Four coil springs in a row carry the rear of the vibrating feeder. They need a seat below and a seat above, both the same part.

Datum is the machine's centreline. The springs stand 200 and 430 to either side. Each is 170 across, of 25 wire, 255 long when free and 245 as fitted. The lower seat lies on a beam 200 wide. The upper one hangs 270 above that beam, under two cheeks 20 thick and 200 long, 500 to either side, and a 16 thick web that runs between them along the row. The feeder is 1,064 wide outside.

With 5 t of rubble right over them, the springs shorten to 198, and to about 195 as the feeder shakes: 60 × 260 N/mm = 16 kN each. The throw is 9 mm along a 45° line, 1,000 times a minute, so the springs must not wander.

Dust and rain get in. Make 80 a year.

Nothing but the seats keeps the springs in place, so each spring end stands in a pocket. The seat is one bar of S355, 200 x 1,064 x 35, with four pockets milled into it.

The pockets are 174 across, 2 wider than the spring all round. At 22.5 deep they hold nearly the whole height of the 25 wire's end coil.

The floor under them follows from the heights: (270 − 245) / 2 = 12.5.

The width matches beam and cheeks, and leaves 13 of steel beside each pocket. The ends reach 22 past the cheeks, which gives room for a weld on both sides.

The upper seat is the harder case, because the web backs only its middle. Half of a spring's 16 kN presses about 38 beside the web. If the pocket's floor carried that alone, less the 12 of its drain slot, it would see 8,000 × 38 / ((174 − 12) × 12.5² / 6) = 72 MPa. The full 35 between the pockets helps it.

Without drains, rain and dust would gather up to 22.5 deep in the lower pockets, where the springs' end coils would rust and wear, and the beam shuts the floor from below. So a slot 12 wide is milled right across the bar at each pocket, through both 13 walls. It runs 4 below the pocket's floor, because the end coil lies on that floor and would dam up what falls inside the spring. That leaves 8.5 of steel under the slot. Dust that settles in it can be hosed out from either side. In the upper seat the slots face down and do no harm.

CAD program (CadQuery, mm):

```python
"""Rear spring seat."""

import cadquery as cq


def grid(us, vs):
    return [(u, v) for u in us for v in vs]


def about(half, middle=0):
    return (middle - half, middle + half)


FEEDER_HALF = 520
FEEDER_T = 12
FEEDER_OUT = FEEDER_HALF + FEEDER_T
SPRING_D = 170
SEAT_FLOOR, SEAT_POCKET, SEAT_POCKET_D = 12.5, 22.5, SPRING_D + 4  # each end of a spring stands in a pocket
SEAT_DRAIN_WIDTH, SEAT_DRAIN_DEPTH = 12, 4  # the depth is below the pocket's floor, so that water passes under the end coil
REAR_SPRING_SPOTS = grid([0], (*about(430), *about(200)))
REAR_SPRING_SEAT_OUTLINE = (-100, 100, -FEEDER_OUT, FEEDER_OUT, 15)

u0, u1, v0, v1, radius = REAR_SPRING_SEAT_OUTLINE
spots = REAR_SPRING_SPOTS

plate = (
    cq.Workplane("XY", origin=(0, 0, -SEAT_FLOOR))
    .center((u0 + u1) / 2, (v0 + v1) / 2)
    .rect(u1 - u0, v1 - v0)
    .extrude(SEAT_FLOOR + SEAT_POCKET)
    .edges("|Z")
    .fillet(radius)
)
pockets = cq.Workplane("XY").pushPoints(spots).circle(SEAT_POCKET_D / 2).extrude(SEAT_POCKET)
drains = (
    cq.Workplane("XY", origin=(0, 0, -SEAT_DRAIN_DEPTH))
    .pushPoints(spots)
    .rect(u1 - u0, SEAT_DRAIN_WIDTH)
    .extrude(SEAT_DRAIN_DEPTH + SEAT_POCKET)
)

result = plate.cut(pockets).cut(drains)
```
